Please draw the bar that ties together the two side cheeks of a quadcopter's camera cage, low down behind the camera. It keeps them parallel when the nose takes a knock from the side.

Measure from the bar's axis at mid-length. The cheeks' inner faces are at 11 mm to each side. An M2 screw comes through each cheek on the axis and enters 4.5 mm. The base plate's face is 3.5 mm below the axis. With the camera level, its lower rear edge comes within 3.7 mm of the axis, ahead and above. The camera's braided lead passes over the top and must not be chafed.

No steady load acts on the bar. Take 100 N along it for a knock. It sits in the open. Quantity: 500 a year.

Camera and base plate leave a radius of about 3.5 mm, so a 5 mm round bar fits, with 1 mm below it and just over 1 mm to the camera.

It is turned from 6061-T6 aluminium and anodised. The length is 22 mm, and the two square-faced ends set the cheeks' distance. A round bar also has no edge along it to chafe the lead.

A 1.6 mm hole runs through, tapped M2 for 6 mm at each end. The screws enter 4.5 mm, so they clamp before they bottom, with more than two diameters of thread. The wall round the thread is 1.5 mm.

A knock of 100 N presses the threaded section, 16.5 mm², with 6 MPa. Strength is therefore ample, and the diameter follows from the thread and the seat on the cheeks. Both ends have 0.2 mm chamfers, and the bar fits either way round.

The model, in FreeCAD:

```python
"""Cross bar, standing on one end: its axis is z, and the brief's datum at mid-length lies at z = 11."""

import FreeCAD as App
import Part
from FreeCAD import Vector

M2 = 2
M2_CORE = 1.6
POST_CHAMFER = 0.2
CHEEK_Y = 11
BAR_D = 5
BAR_THREAD = 6
diameter = BAR_D
length = 2 * CHEEK_Y
thread = M2
core = M2_CORE
depth = BAR_THREAD

part = Part.makeCylinder(diameter / 2, length)
part = part.cut(Part.makeCylinder(core / 2, length))
for z in (0, length - depth):
    part = part.cut(Part.makeCylinder(thread / 2, depth, Vector(0, 0, z)))

ends = [
    e for e in part.Edges
    if isinstance(e.Curve, Part.Circle)
    and min(abs(e.CenterOfMass.z), abs(e.CenterOfMass.z - length)) < 1e-4
]
part = part.makeChamfer(POST_CHAMFER, ends)

result = part
Part.show(result)
```
